One pin for two jobs, please, so that the fitter has a single kind in the box: 80 a year.

Both jobs are on a rover's leg, a channel with two flanges 2.5 mm thick and 7 mm reamed holes in line.
- At the knee, the flanges close on a beam 30 mm wide. The pin also passes a solid block inside that beam.
- At the bogie pivot, the flanges close on a sleeve 30.4 mm long with a 7 mm bore. The sleeve stands still and the bogie turns on it.

In both places the pin must locate the parts without play that can be felt. It must also let the flanges be drawn in tight from outside; they start 30.6 mm apart. Hex keys only, reachable from both sides.

Worst load is 500 N across the pin at each flange, when a wheel is pushed sideways. Indoor use.

Location and clamping are separate tasks here, so the pin does the first and a screw in each end does the second. The body is 6.98 mm, a close fit in the reamed holes.

Length matters most. At the knee the drawn-in flanges measure 35.0 mm outside. At 34.4 mm the pin ends 0.3 mm below each face, so the screw heads press on the flanges and not on the pin. At the pivot there is a little more room.

Each end takes an M5 thread 11 mm deep; a button head 9.5 mm across covers the 7 mm hole. A 4.2 mm hole runs right through.

The thread leaves a ring of π/4 × (7² - 5²) = 19 mm² at the flange. There, 500 N gives 27 MPa in shear, far below what 7075-T6 stands.

The pin is turned from bar, with 0.3 mm chamfers to help it into the holes.

The model, in OpenSCAD:

```openscad
// Link pin. Fits reamed holes in both flanges of a leg, and takes a screw in each end

$fn = 96;

PITCH = 0.8;  // M5
SLIP = 0.02;  // taken off a journal or pilot
BEAM_W = 30;
LEG_T = 2.5;
// at knees and bogie pivots; it ends below the faces of the leg
PIN_D = 7;
PIN_L = BEAM_W + 2 * LEG_T - 0.6;
PIN_THREAD = 11;
PIN_CHAMFER = 0.3;
eps = 0.01;

module blind_hole(d, depth) {
    translate([0, 0, -depth])
        cylinder(d = d, h = depth + eps);
}

module chamfered_cylinder(r, h, c) {
    hull() {
        cylinder(r = r, h = h - 2 * c, center = true);
        cylinder(r = r - c, h = h, center = true);
    }
}

difference() {
    chamfered_cylinder((PIN_D - SLIP) / 2, PIN_L, PIN_CHAMFER);
    cylinder(d = 5 - PITCH, h = PIN_L + 2 * eps, center = true);
    for (a = [0, 180])
        rotate([a, 0, 0])
            translate([0, 0, PIN_L / 2])
                blind_hole(5, PIN_THREAD);
}
```
